Each lifting arm of our channel-cleaning robot is made of two 2 mm stainless plates, cut to the same outline and standing 38 mm apart. I want the front of the arm closed between them.

With x rearward from the front wheel axis and z up from the ground, the plates' front edge runs straight from x −77.1, z 407.6 down to x −126.2, z 339.3. Above that it turns into a 42 mm radius, below into a 4 mm one. An actuator's eye, 24 mm across, sits between the plates on a pin at x −49, z 396. Its rod comes in from the rear over the top, which has to stay open.

Pushing puts 225 N rearward on each arm near z 75, so about 75 N·m bends it here. Manure and water hit this face. 400 a year.

Two thin plates side by side carry the 75 N·m in their own plane, but they can lean or twist. Tying them together along the front edge stops that and keeps manure from packing in around the actuator's eye.

A flat strip is enough: 2 mm 304, the same as the plates, so both sides of the weld heat alike. It is 38 mm wide to fill the gap and 84 mm long, exactly the straight stretch of the edge. Ending where the radii begin means it needs no rolling or bending, only laser cutting, and leaves the top open for the rod.

Its outer face is flush with the plates' edges, so there is no ledge to hold dirt. Inside, about 16 mm stays free between the strip and the actuator's eye.

The part in FreeCAD (millimetres):

```python
"""Arm cap. Closes the brow of the arm; over the knee and behind it the top is open for the actuator."""

from math import acos, atan2, cos, degrees, hypot, radians, sin

import FreeCAD as App
import Part
from FreeCAD import Vector

ARM_GAP = 38
STRIP_T = 2
CROWN = (-43, 383, 42)
BROW = (-123, 337, 4)


def polar(centre, radius, angle):
    return (centre[0] + radius * cos(radians(angle)), centre[1] + radius * sin(radians(angle)))


def heading(a, b):
    return degrees(atan2(b[1] - a[1], b[0] - a[0]))


def strip(a, b, t):
    """The section of a strip whose metal lies to the left of the path."""
    left = heading(a, b) + 90
    return [a, b, polar(b, t, left), polar(a, t, left)]


def facing(a, b):
    """Where the tangent from circle a to circle b, (u, v, radius), faces."""
    return heading(a, b) - degrees(acos(max(-1, min(1, (a[2] - b[2]) / hypot(b[0] - a[0], b[1] - a[1])))))


def tangent(a, b):
    return polar(a, a[2], facing(a, b)), polar(b, b[2], facing(a, b))


points = [Vector(u, -ARM_GAP / 2, v) for u, v in strip(*tangent(CROWN, BROW), STRIP_T)]
cap = Part.Face(Part.makePolygon(points + points[:1])).extrude(Vector(0, ARM_GAP, 0))

result = cap
Part.show(result)
```
